Under the moving plate of a microplate reader, this part holds the optics for reading wells from below and for measuring the light that comes through them; 1,200 a year, in a chamber at up to 40 °C where a well may spill. From the bottom-read axis on the chamber's floor, with y to the rear, the absorbance axis is at (24, -24); each takes a silica lens 10 mm across, 3.5 mm thick, with 15 mm focal length, the first fed by a level 6 mm fibre ferrule and an 8 mm rod mirror at 45°, the second followed by a 9 mm photodiode with its lead through the floor. Well floors pass at z = 45 and the carrier's underside at z = 32, a heated plate leaves the floor free from x = -67 and between y = -39 and 15, a moving stage comes to x = 36, and the floor has M3 threads at (-54, -24) and (20, 3) and 3.04 mm dowel holes at (-44, -24) and (28, 6).

There are only 32 mm under the carrier, too little for a fibre that stands upright and bends away. So the fibre lies level at 14 mm height, and the mirror turns its light up. From fibre to lens the way is 64.5 mm, and the lens forms the image 1 / (1/15 - 1/64.5) = 19.5 mm further on, at the well's floor.

One milled block of 6061 holds every bore. It is 28 mm high, 4 mm below the carrier. Mirror and photodiode go in from underneath.

The lenses sit flat side up in pockets 2.2 mm deep. There the curved side rests on the rim of the 8.1 mm bore and the flat side is flush with the top, so a spill wipes off.

A 5 mm foot carries the screws and two pressed-in dowels, which set both axes to the floor's holes. The tall part follows only the fibre and the line between the two axes. Black anodising keeps stray light from the detector.

The model, in CadQuery:

```python
"""Lower optics."""

from math import radians, tan
import cadquery as cq

CLEAR = {3: 3.4, 4: 4.5, 6: 6.6}
DOWEL_TIGHT = 2.975
ABSORBANCE = (24, -24)
LENS_D = 10
FERRULE_D = 6
FERRULE_L = 10
DIODE_D = 9
LOWER_H = 28
LOWER_FOOT = 5
LOWER_ARM = 64
LOWER_BEAM = 14
LOWER_SEAT = 2.2
ROD_D = 8
LOWER_SCREWS, LOWER_DOWELS = [(-54, -24), (20, 3)], [(-44, -24), (28, 6)]


def slope(degrees):
    return tan(radians(degrees))


def make_lower_optics():
    """Under the plate: the absorbance lens and photodiode, and the bottom-read lens, which images its fibre on the well's floor by way of a
    mirror. The fibre lies level, 64.5 from the lens. Both lenses are cemented flat side up, flush with the top, so that they wipe clean."""
    (x, y), half = ABSORBANCE, 10
    corner = half * slope(22.5)
    foot = (
        cq.Workplane("XY")
        .box(LOWER_ARM + x + half, 2 * half + 4 - y, LOWER_FOOT, centered=False)
        .translate((-LOWER_ARM, y - half - 2, 0))
        .edges("|Z")
        .fillet(2)
    )
    body = (
        cq.Workplane("XY")
        .polyline([(-LOWER_ARM, -half), (-corner, -half), (x - corner, y - half), (x + half, y - half), (x + half, y + corner), (corner, half),
                   (-LOWER_ARM, half)])
        .close()
        .extrude(LOWER_H)
        .edges(cq.selectors.NearestToPointSelector((-corner, -half, LOWER_H / 2)))
        .fillet(6.5)
    )
    top = cq.Workplane("XY", origin=(0, 0, LOWER_H))
    ledge = cq.Workplane("XY", origin=(0, 0, LOWER_FOOT))

    diode = cq.Workplane("XY").center(x, y).circle((DIODE_D + 0.1) / 2).extrude(12)
    ferrule = cq.Workplane("YZ", origin=(-LOWER_ARM, 0, LOWER_BEAM)).circle((FERRULE_D + 0.1) / 2).extrude(LOWER_ARM)
    grub = cq.Workplane("XY", origin=(FERRULE_L / 2 - LOWER_ARM, 0, LOWER_BEAM)).circle(3 / 2).extrude(LOWER_H)

    return (
        foot.union(body)
        .copyWorkplane(top)
        .pushPoints([(0, 0), ABSORBANCE])
        .cboreHole(ROD_D + 0.1, LENS_D + 0.1, LOWER_SEAT)
        .cut(diode)
        .cut(ferrule)
        .cut(grub)
        .copyWorkplane(ledge)
        .pushPoints(LOWER_SCREWS)
        .hole(CLEAR[3], LOWER_FOOT)
        .copyWorkplane(ledge)
        .pushPoints(LOWER_DOWELS)
        .hole(DOWEL_TIGHT, LOWER_FOOT)
    )


result = make_lower_optics()
```
